- Carries an air gripper on the end of a robot arm, and comes off with it.
- Datum: the robot flange's face, z toward the gripper.
- Hub on the flange: 55.9 mm across, from z 0 to z 6, with a groove 3.2 mm wide and 1.5 mm deep centred at z 3. A 4 mm dowel stands 5 mm out of its face, at 12.5 mm radius.
- The flange behind the hub is 40 mm across.
- Gripper: rear face at z 23, 38 × 26 mm, with two M4 threads 18 mm apart, 9 mm deep, on a line square to the dowel's radius.
- Load: 2 kg, and 4.8 N m of twist.
- Held by hand tools only; 600 a year.

Seventeen millimetres lie between the hub's face and the gripper, so the part is a cup with a block in front. It is turned from 6061 as a disc with a round boss, and the boss is then milled square.

The disc is 70 mm across and 13 mm thick. Its 56 mm socket is 9 mm deep and reaches 3 mm back past the flange's face, which puts metal on both sides of the groove. Six M3 set screws go in through the 7 mm wall. At 8 mm long they reach the groove's floor and end 0.5 mm below the outside.

The block is 34 mm square, with two shallow flutes in each side. Two M4 screws run through it from the socket. Their heads are sunk 4.2 mm, so the hub can seat. A reamed hole, 5.5 mm deep, takes the dowel.

CAD program (build123d, mm):

```python
"""Adapter.

z = 0 is the disc's rear face, 3 mm behind the robot flange's face; z runs toward the gripper.
WRIST_TO_FLANGE, DISC_X, DISC_SET_SCREW_X and GRIPPER_X count along the same line from the robot's wrist centre.
"""

import math
from build123d import *

WRIST_TO_FLANGE = 65
NEAR, FAR = -1, 1
SIDES = (NEAR, FAR)
CLEARANCE = {2: 2.4, 2.5: 2.9, 3: 3.4, 4: 4.5, 5: 5.5, 6: 6.6, 8: 9, 10: 11}
COUNTERBORE = {3: (6, 3.3), 4: (7.5, 4.2), 5: (9.5, 5.4), 6: (11, 6.5)}
CLAW_HUB_D = 56
CLAW_HUB = 6
ADAPTER_PIN, ADAPTER_DOWEL = (0, 12.5), (4, 10)  # clocks the claw
DISC_D, DISC_X, DISC_SET_SCREW_X, DISC_SET_SCREWS = 70, (62, 75), 68, 6
BLOCK, BLOCK_CORNER, BLOCK_FLUTE, BLOCK_FLUTE_AT, ADAPTER_ANGLE = 34, 1.5, 8, (18, 9), 13
GRIPPER_X = 88
GRIPPER_HOLES = [(-9, 0), (9, 0)]
FLIP = Rot(180, 0, 0)


def radial(radius, z, angle=0):
    """A place on a cylinder about z, with its z pointing outward."""
    return Rot(0, 0, angle) * Pos(radius, 0, z) * Rot(0, 90, 0)


def spread(place, points, z=0):
    return [place * Pos(x, y, z) for x, y in points]


def outline(points):
    """Corners (r, z) of a turned section; a third number chamfers its corner."""
    corners = []
    for k, point in enumerate(points):
        for r, z, *_ in (points[k - 1], points[(k + 1) % len(points)]) if len(point) > 2 else ():
            step = point[2] / math.hypot(r - point[0], z - point[1])
            corners.append((point[0] + (r - point[0]) * step, point[1] + (z - point[1]) * step))
        if len(point) == 2:
            corners.append(point)
    return corners


class Turned(BasePartObject):
    """A section revolved about z."""

    def __init__(self, points, mode=Mode.ADD):
        section = Face(Wire.make_polygon([(r, 0, z) for r, z in outline(points)]))
        super().__init__(Solid.revolve(section, 360, Axis.Z), mode=mode)


class Round(Turned):
    """A cylinder or tube between two heights; edge chamfers its rims."""

    def __init__(self, diameter, z0, z1, bore=0, edge=0.0, mode=Mode.ADD):
        corners = [(bore / 2, z0), (diameter / 2, z0), (diameter / 2, z1), (bore / 2, z1)]
        super().__init__([(r, z, edge) if r and edge else (r, z) for r, z in corners], mode)


class Drilled(Turned):
    """A hole from z = 0 down, with a counterbore (diameter, depth), a countersink's diameter, or a lead-in chamfer."""

    def __init__(self, diameter, depth, counterbore=None, countersink=None, lead=0.0, above=0.0):
        r, step = diameter / 2, []
        if counterbore:
            step, r = [(r, -counterbore[1]), (counterbore[0] / 2, -counterbore[1])], counterbore[0] / 2
        lead = countersink / 2 - r if countersink else lead
        mouth = [(r, -lead), (r + lead, 0)] if lead else [(r, above)]
        super().__init__([(0, -depth), (diameter / 2, -depth), *step, *mouth, (0, above)], Mode.SUBTRACT)


class Reamed(Turned):
    """A blind dowel hole from z = 0 down, with the drill's hole below it."""

    def __init__(self, diameter, depth):
        core = round(diameter - 0.2, 1) / 2
        super().__init__([(0, -depth - 0.6 - 0.6 * core), (core, -depth - 0.6), (core, -depth), (diameter / 2, -depth), (diameter / 2, 0), (0, 0)], Mode.SUBTRACT)


DISC_THICK, DISC_RECESS, ADAPTER_HEIGHT = DISC_X[1] - DISC_X[0], WRIST_TO_FLANGE + CLAW_HUB - DISC_X[0], GRIPPER_X - DISC_X[0]
BLOCK_TURN = Rot(0, 0, ADAPTER_ANGLE + 45)
FLUTES = [(BLOCK_TURN * Rot(0, 0, 90 * k) * Pos(BLOCK_FLUTE_AT[0], side * BLOCK_FLUTE_AT[1])).position for k in range(4) for side in SIDES]
DISC_SET_ANGLES = [ADAPTER_ANGLE + 360 * k / DISC_SET_SCREWS for k in range(DISC_SET_SCREWS)]
DISC_SET_HOLES = [radial(DISC_D / 2, DISC_SET_SCREW_X - DISC_X[0], angle) for angle in DISC_SET_ANGLES]


def adapter_section():
    return [(0, DISC_RECESS), (CLAW_HUB_D / 2, DISC_RECESS), (CLAW_HUB_D / 2, 0, 0.5), (DISC_D / 2, 0, 1), (DISC_D / 2, DISC_THICK, 1), (0, DISC_THICK)]


def block_outline():
    with BuildSketch() as sketch:
        with Locations(BLOCK_TURN):
            RectangleRounded(BLOCK, BLOCK, BLOCK_CORNER)
    return sketch.sketch


with BuildPart() as part:
    Turned(adapter_section())
    extrude(Pos(0, 0, DISC_THICK) * block_outline(), amount=ADAPTER_HEIGHT - DISC_THICK)
    with Locations(*FLUTES):
        Round(BLOCK_FLUTE, DISC_THICK, ADAPTER_HEIGHT, mode=Mode.SUBTRACT)
    with Locations(*spread(Pos(0, 0, DISC_RECESS) * FLIP, GRIPPER_HOLES)):
        Drilled(CLEARANCE[4], ADAPTER_HEIGHT - DISC_RECESS, counterbore=COUNTERBORE[4])
    with Locations(Pos(*ADAPTER_PIN, DISC_RECESS) * FLIP):
        Reamed(ADAPTER_DOWEL[0], ADAPTER_DOWEL[1] / 2 + 0.5)
    with Locations(*DISC_SET_HOLES):
        Drilled(3, (DISC_D - CLAW_HUB_D) / 2 + 1)

result = part.part
```
